Three shaft ends in a welding positioner need a disc that keeps a keyed hub from sliding off, 900 discs a year. Two hubs are reducer sleeves, 25 mm bore and 40 mm outside, with the shaft ending 1 mm inside them. The third is a pinion of 24 mm bore and 46.5 mm root diameter, its shaft 0.5 mm inside. Each shaft has an M6 thread in its end. The pinion turns under a sheet cover 8 mm above its face, which nothing may touch. Spur gearing gives no thrust, so the disc bears the screw's pull and the weight of small parts.

One disc can serve all three places if it fits the smallest hub and the lowest ceiling. At 36 mm across it stays inside the 40 mm sleeve and below the pinion's tooth roots, yet overlaps the 25 mm bore by 5.5 mm all round. Because the shafts end short, the screw pulls the disc against the hub and not against the shaft.

The ceiling decides the rest. A raised M6 head would use up the 8 mm, so the hole is countersunk and the head lies flush. The disc is 5 mm thick: the countersink takes 3.4 mm, and 3 mm remains free under the cover.

It is turned, drilled and countersunk from C45 bar, with 0.5 mm chamfers on both rims.

CAD program (OpenSCAD, mm):

```openscad
// End washer.

$fn = 96;

CLEAR = 6.6;  // ISO 273 clearance hole, M6
SINK = 2.24;  // ISO 10642 head, in diameters

END_WASHER_D = 36;
END_WASHER_T = 5;

screw = 6;
edge = 0.5;
eps = 0.01;

// The turned disc, with its outside corners chamfered.
module disc(d, t) {
    rotate_extrude()
        polygon([
            [0, 0],
            [d / 2 - edge, 0],
            [d / 2, edge],
            [d / 2, t - edge],
            [d / 2 - edge, t],
            [0, t]
        ]);
}

// Through hole with a 90 degree countersink, its mouth at z = t.
module countersunk_hole(r, sink_r, t) {
    translate([0, 0, -eps])
        cylinder(r = r, h = t + 2 * eps);
    translate([0, 0, t - (sink_r - r)])
        cylinder(r1 = r, r2 = sink_r + eps, h = sink_r - r + eps);
}

difference() {
    disc(END_WASHER_D, END_WASHER_T);
    countersunk_hole(CLEAR / 2, screw * SINK / 2, END_WASHER_T);
}
```
